- Closes the end of a linkage pin in a robot arm and passes the pull of its end screw to the fork.
- Datum: the floor of a round seat in the fork, 49 mm across and 4 mm deep, on the pin's axis.
- A 34 mm bore opens in the middle of that floor. The 30 mm pin ends 1 mm below it and must not be touched.
- One M10 screw with a 16 mm head enters the pin's end.
- The pin's taper bearings push the stack apart with 2.3 kN at worst. The screw is tightened to 3 kN.
- Nothing limits the part's height outside the fork. Workshop air, dust and spatter.
- 300 a year, two in each robot.

This is a disc that bridges a 34 mm hole and is pressed in the middle by a screw head, so bending sets its thickness. At 5 mm the stress at the edge of the hole is roughly 1.7 × 3,000 / 5² = 200 MPa, which C45 bears. The same sum shows that the screw must not be tightened to its own full strength.

The outside is 48 mm, which drops into the 49 mm seat and bears on the ring of floor round the bore. The hole is 11 mm, normal clearance for M10. The disc stands 1 mm proud of the fork. It is turned and parted from bar, its edges are broken by 0.5 mm, and it is blackened against rust.

CAD program (CadQuery, mm):

```python
"""Pin cap."""

import cadquery as cq

CLEARANCE = {3: 3.4, 4: 4.5, 5: 5.5, 6: 6.6, 8: 9, 10: 11, 12: 13.5, 16: 18}

PIN_HEAD = 48
PIN_CAP_THICKNESS = 5

result = (
    cq.Workplane("XY")
    .circle(PIN_HEAD / 2)
    .circle(CLEARANCE[10] / 2)
    .extrude(PIN_CAP_THICKNESS)
    .faces("<Z or >Z")
    .edges()
    .chamfer(0.5)
)
```
